- Floor of a control console, carrying its electronics. 40 a year.
- Datum: console's middle x = 0, front foot y = 0, side plates' feet z = 0.
- Side plates: inner faces x = ±183; M4 screws enter at y = 70 and 170, z = 16.
- Pedestal: top at z = 3; M4 threads at (±150, 65) and (±150, 202); cables rise at (-52, 51) and (128, 51) through grommets for 26 mm holes in 2 mm sheet. Its top has 34 mm holes there, and 10 mm holes under the power supply's threads, to clear grommets and screw heads.
- Power supply: 99 × 82 mm, centred at (-118, 148), M3 threads at ±37, ±31.
- Circuit board: 200 × 110 mm, centred at (65, 138), underside at z = 13; M3 screws at x offsets -95, 0, 95 and y offsets ±50.
- Door: leans back 12°; its back face meets z = 3 at y = 7.8, lower edge at z = 20. It needs a stop, behind which its lock's cam hooks at x = 0: the cam reaches down to z = 16, 2.7 mm behind the door's back face.
- Rear cover: inner face y = 212.
- 115 V inside; two M4 earth studs needed. The side plates are earthed through this part.

One sheet of 2 mm 5052 makes floor, side flanges and door stop; the grommets ask for 2 mm anyway. It is laser cut, folded and powder coated. Lands 12 mm across are masked from the coating: on the floor's top round both earth studs, and on the flanges' outer faces round the four clinch nuts, where the side plates get their earth.

The side flanges stand 21 mm high against the side plates and hold M4 clinch nuts, so the screws go in from outside with nothing to hold within. At the front a lip folds up at the door's own angle to z = 25. It backs the door's lower edge by 5 mm, and the lock's cam reaches 8 mm down behind it, with 0.7 mm of play. The floor ends at y = 211, 1 mm short of the cover.

The board's six holes are 4.2 mm for pressed-in standoffs, which set its height. The supply has its own threads and gets plain 3.4 mm holes. One earth stud sits at (-50, 151), in the 33 mm gap between supply and board. The other is at (-10, 68), in front of the board. Both can be reached with supply and board fitted.

CAD program (build123d, mm):

```python
"""Console base."""

import math
from build123d import *

UP = (0, 0, 1)
RIGHT = (1, 0, 0)
BACK = (0, 1, 0)
ORIGIN = (0, 0, 0)
CUT = Mode.SUBTRACT
THICK = 2
CLEAR = {3: 3.4, 4: 4.5, 5: 5.5, 6: 6.6}
CLINCH_HOLE, STANDOFF_HOLE = 5.4, 4.2  # for M4 clinch nuts, and for M3 clinch nuts and standoffs
CONSOLE_W = 390
LEAN = 12
CHEEK_T = 12
CASE_X = CONSOLE_W / 2 - CHEEK_T
CASE_Z, CASE_BACK = (3, 232), 214
BASE_SCREWS = [(x, y) for x in (-150, 150) for y in (65, 202)]
CABLE_HOLE, CABLE_HOLES = 26, [(-52, 51), (128, 51)]  # for mains and for 24 V
CONSOLE_BONDS = [(-50, 151), (-10, 68)]
DOOR_W = -3
PANE_T = 4
SUPPLY_AT, SUPPLY_SCREWS = (-118, 148), [(x, y) for x in (-37, 37) for y in (-31, 31)]
BOARD_AT = (65, 138)
BOARD_SCREWS = [(x, y) for x in (-95, 0, 95) for y in (-50, 50)]


def facing(at, way, across=None):
    """A place whose z points along way."""
    return Location(Plane(origin=at, x_dir=across or (BACK if abs(way[0]) > 0.9 else RIGHT), z_dir=way))


def level(points, z, about=(0, 0)):
    return [(about[0] + x, about[1] + y, z) for x, y in points]


def block(x0, x1, y0, y1, z0, z1, mode=Mode.ADD):
    with Locations(((x0 + x1) / 2, (y0 + y1) / 2, (z0 + z1) / 2)):
        Box(abs(x1 - x0), abs(y1 - y0), abs(z1 - z0), mode=mode)


def boss(d, length, points=(ORIGIN,), way=UP, mode=Mode.ADD):
    with Locations(*[facing(p, way) for p in points]):
        Cylinder(d / 2, length, align=(Align.CENTER, Align.CENTER, Align.MIN), mode=mode)


def drill(d, depth, points=(ORIGIN,), way=UP):
    boss(d, depth, points, way, CUT)


def section(plane, line, t, r):
    """The section of a sheet, t thick, that lies on the left of a line, with bends of inside radius r."""
    points = [Vector(*p) for p in line]
    ways = [(b - a).normalized() for a, b in zip(points, points[1:])]
    lefts = [Vector(-w.Y, w.X) for w in ways]
    edges = [Edge.make_line(points[k], points[k] + lefts[k] * t) for k in (0, -1)]
    for off in (0, t):
        last = points[0] + lefts[0] * off
        for k in range(1, len(ways)):
            a, b = lefts[k - 1], lefts[k]
            reach = r + t if ways[k - 1].cross(ways[k]).Z > 0 else -r
            centre = points[k] + (a + b) * (reach / (1 + a.dot(b)))
            arc = [centre + n * (off - reach) for n in (a, (a + b).normalized(), b)]
            edges += [Edge.make_line(last, arc[0]), Edge.make_three_point_arc(*arc)]
            last = arc[2]
        edges.append(Edge.make_line(last, points[-1] + lefts[-1] * off))
    return plane * Face(Wire(edges))


def fold(plane, line, t, start, end, r=None):
    """Folded sheet, from start to end along the plane's normal."""
    extrude(section(plane.offset(start), line, t, r or t), amount=end - start, dir=plane.z_dir)


SIN, COS = math.sin(math.radians(LEAN)), math.cos(math.radians(LEAN))


def leaning(v, w):
    """(y, z) of a point on the console's face."""
    return v * SIN - w * COS, v * COS + w * SIN


def at_height(z, w):
    return leaning((z - w * SIN) / COS, w)


BASE_NUTS = [(y, CASE_Z[0] + 13) for y in (70, 170)]


def across(points, x):
    return [(x, y, z) for y, z in points]


z, w, x = CASE_Z[0], DOOR_W - PANE_T, CASE_X
with BuildPart() as p:
    fold(Plane.YZ, [leaning(27, w), at_height(z, w), (18, z)], THICK, 0.3 - x, x - 0.3)
    block(5 - x, x - 5, 18, 22, z, z + THICK)  # between the bend reliefs
    fold(Plane.XZ, [(-x, z + 21), (-x, z), (x, z), (x, z + 21)], THICK, 3 - CASE_BACK, -22)
    drill(CLINCH_HOLE, 2 * x, across(BASE_NUTS, -x), RIGHT)
    drill(CLEAR[4], THICK, level(BASE_SCREWS, z))
    drill(CLEAR[3], THICK, level(SUPPLY_SCREWS, z, SUPPLY_AT))
    drill(STANDOFF_HOLE, THICK, level(BOARD_SCREWS, z, BOARD_AT))
    drill(CABLE_HOLE, THICK, level(CABLE_HOLES, z))
    drill(4, THICK, level(CONSOLE_BONDS, z))

result = p.part
```
